- Turns on a robot's foot, encloses the base joint and carries the shoulder joint on its side. 500 a year, IP54.
- Datum: centre of the lower face; z up, x toward the shoulder.
- Gear and motor flange, 110 mm across: enter from below and stop at z = 33. Twelve M4 screws on a 102 mm circle reach z = 42. The 92 mm motor continues upward.
- A seal lip rubs on the lower face at about 117 mm diameter.
- Cap: 120 mm across, on a plane through z = 100 that rises 23° toward x. Its four pillars stand at z = 42 on a 103 mm circle, at 45°, with M3 studs 4.5 mm long.
- Shoulder flange: axis along x at z = 63, 107.9 mm across, from x = 65 to 77.5. Ten radial M4 countersunk screws at x = 70.6; a 3 mm pin 49 mm below the axis, midway between two screws. A cover ring (the seam ring, x = 65 to 73.5) and a rubber seal (the seam band, on to x = 76.3) need a 116 mm seat.
- Wires pass between both joints.
- Shoulder torque: 200 Nm, 366 in an emergency stop. The base joint is of the same size and can reach the same; its torque bends the shoulder flange's seat.

The two joints meet in one hollow body whose side room should be wider than its mouth. A sand core leaves that room, and at 500 a year a pattern is cheap, so I cast it in A356 and machine only the three openings.

The barrel is 120 mm across, like the cap. That leaves 5 mm of wall round the gear and 4 mm round the cored room above. Between them a ledge from z = 33 to 42 stops the gear and gives its M4 screws 9 mm of thread; its 93 mm hole passes the motor. Inside the barrel the core ends above this ledge, so the gear's seat stays a whole ring.

The branch ends in a neck of 116 mm outside and 108 inside. In the worst stop the shoulder's torque puts 366 / (10 × 0.054) = 680 N on each of its ten screws, and the base joint's, which bends the neck, up to 2 × 366 / (10 × 0.054) = 1360 N on the two at its sides. Together that is √(680² + 1360²) = 1520 N; an M4 screw of class 8.8 shears at about 4000 N. Behind the neck the bore narrows to 92 mm, which leaves a floor for the flange and its pin, and room for wires. A 6 mm radius blends branch and barrel.

The part in build123d (millimetres):

```python
"""Base housing."""

from types import SimpleNamespace
from build123d import *

LARGE = SimpleNamespace(
    name="Large", dia=120, length=136, slant=23, slant_z=100, cap_round=8, cap_circle=103,
    branch_dia=118, branch_z=63, neck_x=65, face_x=69, ring=8.5, band=5,
    link_tube=75, link_wall=4, link_flange=114, link_thick=10, link_circle=102, link_screw=(5, 16), link_sink=3,
    neck=116, spigot=108, neck_bore=92, link_pilot=88, seam_screws=10, seam_screw=(4, 10), seam_screw_z=-7.9, pin_circle=98,
    gear_size=25, gear_dia=110, spline_dia=85, flex_dia=62, gear_ring_z=7, gear_top=28, gear_pilot=88, gear_seals=(65, 90),
    gear_circle=102, gear_screw=(4, 35), output_circle=77, output_screw=(4, 12),
    wave_web=(6, 11), wave_circle=28, wave_screw=(3, 10), tube_seal=(20, 35, 5), shaft_seal=(35, 47, 7),
    case_dia=92, case_hub=54, ledge=(33, 42), rim_z=69, deck=74, cap_pillar=85,
    stator_dia=80, stator_bore=55, stack=(39, 61), winding=5, rotor_bore=36,
    front=(35, 47, 7), rear=(30, 42, 7), rear_z=64, collar=39, shoulder=33.5, shaft_bore=22, shaft_relief=25,
    circlip=(28.6, 1.6, 1.5, 35), star_root=44, star_tip=60, code_ring=(34, 48), wire_tube=(20, 18),
    brake_washer=(41.5, 0.8), brake_waves=3, brake_squeeze=0.8, preload_strip=0.6, shim=42, tube_bearing=(20, 27, 4),
    board_dia=94, board_bore=24, bus_pairs=(7.5, -7.5), bus_inset=9, branch_can=(38, -19), can_turn=150, lane=5.5, phase_wire=2.2,
)
SMALL = SimpleNamespace(
    name="Small", dia=94, length=114, slant=25, slant_z=79, cap_round=7, cap_circle=77,
    branch_dia=92, branch_z=52, neck_x=52, face_x=55, ring=7, band=4,
    link_tube=60, link_wall=3, link_flange=90, link_thick=8, link_circle=78, link_screw=(4, 12), link_sink=2,
    neck=90, spigot=83, neck_bore=68, link_pilot=66, seam_screws=8, seam_screw=(3, 8), seam_screw_z=-6.9, pin_circle=74,
    gear_size=17, gear_dia=80, spline_dia=60, flex_dia=42, gear_ring_z=5, gear_top=21, gear_pilot=62, gear_seals=(44, 64),
    gear_circle=74, gear_screw=(3, 25), output_circle=54, output_screw=(3, 10),
    wave_web=(4.5, 8), wave_circle=20.5, wave_screw=(2.5, 8), tube_seal=(15, 28, 4), shaft_seal=(25, 35, 4),
    case_dia=64, case_hub=40, ledge=(25, 35), rim_z=50, deck=55, cap_pillar=70,
    stator_dia=52, stator_bore=33, stack=(30, 44), winding=3.5, rotor_bore=26,
    front=(25, 37, 7), rear=(20, 27, 4), rear_z=47, collar=29, shoulder=22.5, shaft_bore=16, shaft_relief=16,
    circlip=(19, 1.3, 1.2, 23.5), star_root=32, star_tip=45, code_ring=(24, 34), wire_tube=(15, 13),
    brake_washer=(28, 0.4), brake_waves=3, brake_squeeze=0.6, preload_strip=0.3, shim=28, tube_bearing=(15, 21, 4),
    board_dia=69, board_bore=17, bus_pairs=(0,), bus_inset=8, branch_can=(29.5, -11.5), can_turn=120, lane=3.5, phase_wire=1.6,
)
BLEND = 6
CORNER_TURN = 45
WALL = 4
SEAM_GAP = 1
HEAD_SINK = 0.2
GEAR_SCREWS = 12
O_GROOVE = (2, 1.15)
LEAD_IN = 0.5
PIN, REAM_STOCK, LEDGE_STOCK = (3, 8), 0.2, 1.5  # the locating pin at each seam; what reamer and mill take off
BEARING_LIP = 1.5
LINK_SPIGOT = 3
STAR_H = 4.5
STAR_THICK = 2
PRESSURE_PLATE = 1.5
BRAKE_WASHER = 1.3
SHIM = 1
PILLAR = 12
PILLAR_STUD = 4.5
SPACER = 8
BOARD_STANDOFF = 12
CARRIER = 2
PCB = 1.6
SPIDER = 4
SPIDER_LIP = 1
CODE_RING = 2
READ_GAP = 1.4
HUB_WALL = 4
SPIDER_H = PILLAR + CARRIER + SPACER + PCB
READER_H = (SPIDER_H - PCB, SPIDER_H + SPIDER)
BOARD_H = READER_H[1] + PCB + BOARD_STANDOFF
for s in (LARGE, SMALL):
    s.seam = s.ring + s.band
    s.seam_seal = s.spigot - 2 * O_GROOVE[0]
    s.pillar_circle = (s.case_dia + s.stator_dia) / 2
    s.brake_radius = s.star_tip / 2 + 2
    s.front_z = s.ledge[0] - s.front[2]
    s.seal_z = s.front_z - BEARING_LIP - s.shaft_seal[2]
    s.clip_z = s.deck + STAR_H + STAR_THICK + PRESSURE_PLATE + BRAKE_WASHER + SHIM
    s.groove_z = s.clip_z + s.circlip[2] - s.circlip[1]
    s.tube_bearing_z = s.deck + SPIDER_H + SPIDER_LIP
    s.ring_z = [s.deck + READER_H[0] - READ_GAP - CODE_RING, s.deck + READER_H[1] + PCB + READ_GAP]
    s.hub_dia = s.wire_tube[0] + 2 * HUB_WALL
    s.board_top = s.deck + BOARD_H + PCB
    s.tube_z = -s.seam + 1.5
    s.ledge_dia = s.dia - 2 * WALL - 1
THREADS = {2.5: (0.45, 2.9, 4.5, 2), 3: (0.5, 3.4, 5.5, 2.5), 4: (0.7, 4.5, 7, 3), 5: (0.8, 5.5, 8.5, 4), 6: (1, 6.6, 10, 5)}
UP, DOWN = (Align.CENTER, Align.CENTER, Align.MIN), (Align.CENTER, Align.CENTER, Align.MAX)


def pitch(d):
    return THREADS[d][0]


def clearance(d):
    return THREADS[d][1]


def countersink(d):
    return 2.24 * d + 2 * HEAD_SINK


def thread_depth(engaged, d):
    """Full thread for a screw that enters so far."""
    return engaged + 2 * pitch(d)


def circle(dia, count, z=0, turn=0):
    """Places on a bolt circle."""
    return [Rot(0, 0, turn + 360 * k / count) * Pos(dia / 2, 0, z) for k in range(count)]


def radial(dia, count, z, turn=0):
    """Places round a rim, each with z pointing outward."""
    return [place * Rot(0, 90, 0) for place in circle(dia, count, z, turn)]


def chamfered(profile):
    """Corners (diameter, z) or (diameter, z, chamfer) as plain (radius, z) points."""
    corners, points = [Vector(p[0] / 2, p[1]) for p in profile], []
    for k, (p, here) in enumerate(zip(profile, corners)):
        neighbours = (corners[k - 1], corners[(k + 1) % len(corners)])
        points += [here + (other - here).normalized() * p[2] for other in neighbours] if len(p) > 2 else [here]
    return [(p.X, p.Y) for p in points]


def section(profile):
    """The half section of a round piece."""
    with BuildSketch(Plane.XZ) as half:
        Polygon(*chamfered(profile), align=None)
    return half.sketch


def turned(profile):
    with BuildPart() as piece:
        revolve(section(profile), Axis.Z)
    return piece.part


def bore(places, dia, depth):
    """Cuts a hole below each place."""
    with Locations(*places):
        Cylinder(dia / 2, depth, align=DOWN, mode=Mode.SUBTRACT)


def tap(places, d, depth):
    """Cuts a blind thread below each place, drilled two pitches deeper."""
    bore(places, d, depth)
    bore(places, d - pitch(d), depth + 2 * pitch(d))


def sink(places, d):
    """Cuts a screw's countersink below each place."""
    radius = countersink(d) / 2 + HEAD_SINK / 2
    with Locations(*(place * Pos(0, 0, HEAD_SINK / 2) for place in places)):
        Cone(1, radius, radius - 1, align=DOWN, mode=Mode.SUBTRACT)


def ream(places, dia, depth):
    """Cuts a blind dowel hole below each place, drilled a little deeper."""
    bore(places, dia, depth)
    bore(places, dia - REAM_STOCK, depth + 2 * LEAD_IN)


def branch(s, x):
    """The frame of a branch face: z out of it, x toward the cap."""
    return Location(Plane((x, 0, s.branch_z), x_dir=(0, 0, 1), z_dir=(1, 0, 0)))


def slant(s, lift=0):
    return Plane(Pos(0, 0, s.slant_z) * Rot(0, -s.slant, 0)).offset(lift)


def seam_holes(s, dia):
    return radial(dia, s.seam_screws, s.seam_screw_z, 180 / s.seam_screws)


def link_holes(s, z=0):
    return circle(s.link_circle, s.seam_screws, z, 180 / s.seam_screws)


def pin_hole(s, z=0):
    return circle(s.link_circle, 1, z)


def neck_pin(s, z):
    return circle(s.pin_circle, 1, z, 180)


def gear_holes(s, z):
    return circle(s.gear_circle, GEAR_SCREWS, z)


def cap_holes(s, z):
    return circle(s.cap_circle, 4, z, CORNER_TURN)


def link_thread(s):
    return thread_depth(s.link_screw[1] - s.link_thick + s.link_sink, s.link_screw[0])


def cut_neck(s, place):
    """The neck that takes a joint's output flange; its radial screws lie under the seam ring and band."""
    top, floor = -SEAM_GAP, -s.seam
    outside = [(s.neck, floor), (s.dia + 10, floor), (s.dia + 10, 5), (s.neck, 5)]
    inside = [(0, floor), (s.spigot, floor), (s.spigot, top - LEAD_IN), (s.spigot + 2 * LEAD_IN, top), (s.neck + 2, top), (s.neck + 2, 5), (0, 5)]
    for profile in (outside, inside):
        add(place * turned(profile), mode=Mode.SUBTRACT)
    drill_neck(s, place)


def drill_neck(s, place):
    """The countersinks lie as near the neck's shoulder as their cutter allows, which leaves the seam band an unbroken land of 1 (large) or 1.1 (small)."""
    d, floor = s.seam_screw[0], -s.seam
    holes = [place * hole for hole in seam_holes(s, s.neck)]
    bore(holes, clearance(d), (s.neck - s.spigot) / 2 + 1)
    sink(holes, d)
    ream([place * hole for hole in neck_pin(s, floor)], PIN[0], PIN[1] / 2)


def cut_link_face(s, place):
    """The face that takes a tube's flange: pilot bore, screw ring and locating pin."""
    depth = LINK_SPIGOT + 1
    add(place * turned([(0, -depth), (s.link_pilot, -depth), (s.link_pilot, -LEAD_IN), (s.link_pilot + 2 * LEAD_IN, 0), (0, 0)]), mode=Mode.SUBTRACT)
    tap([place * hole for hole in link_holes(s)], s.link_screw[0], link_thread(s))
    ream([place * hole for hole in pin_hole(s)], PIN[0], PIN[1] / 2)


def housing_skin(s, reach):
    """Barrel and branch, blended, and longer than the housing at both ends of the barrel."""
    with BuildPart() as skin:
        with Locations((0, 0, -2 * BLEND)):
            Cylinder(s.dia / 2, s.length + 4 * BLEND, align=UP, rotation=(0, 0, 180))
        with BuildSketch(Plane.YZ):
            with Locations((0, s.branch_z)):
                Circle(s.branch_dia / 2)
        extrude(amount=reach)
        fillet(skin.edges().filter_by(GeomType.BSPLINE), BLEND)
    return skin.part


def housing_room(s, mouth, reach):
    """The cored room above the gear's ledge and in the branch."""
    floor = s.ledge[1] + LEDGE_STOCK
    with BuildPart() as room:
        with Locations(branch(s, 0)):
            Cylinder(s.branch_dia / 2 - WALL, s.dia / 2 - WALL - 2, align=UP)
            Cylinder(mouth / 2, reach, align=UP)
        with Locations((0, 0, floor)):
            Cylinder(s.dia / 2, floor, align=DOWN, rotation=(0, 0, 180), mode=Mode.SUBTRACT)
            Cylinder(s.dia / 2 - WALL, s.length + 20 - floor, align=UP, rotation=(0, 0, 180))
    return room.part


def branch_end(s, necked):
    """Where the branch ends, and its cored bore."""
    return (s.neck_x + s.seam - SEAM_GAP, s.neck_bore) if necked else (s.face_x, s.link_pilot - 4)


s = LARGE
necked = True

reach, mouth = branch_end(s, necked)
seat, floor = s.ledge
with BuildPart() as piece:
    add(housing_skin(s, reach))
    split(bisect_by=Plane.XY, keep=Keep.TOP)
    split(bisect_by=slant(s), keep=Keep.BOTTOM)
    add(housing_room(s, mouth, reach), mode=Mode.SUBTRACT)
    gear_seat = [(0, 0), (s.gear_dia + 2 * LEAD_IN, 0), (s.gear_dia, LEAD_IN), (s.gear_dia, seat), (s.case_dia + 1, seat), (s.case_dia + 1, floor),
                 (s.ledge_dia, floor), (s.ledge_dia, floor + 2 * LEDGE_STOCK), (0, floor + 2 * LEDGE_STOCK)]
    revolve(section(gear_seat), Axis.Z, mode=Mode.SUBTRACT)
    bore(gear_holes(s, floor), s.gear_screw[0], floor - seat)
    tap(cap_holes(s, floor), 3, thread_depth(PILLAR_STUD, 3))
    if necked:
        cut_neck(s, branch(s, s.neck_x + s.seam))
    else:
        cut_link_face(s, branch(s, s.face_x))

result = piece.part
```
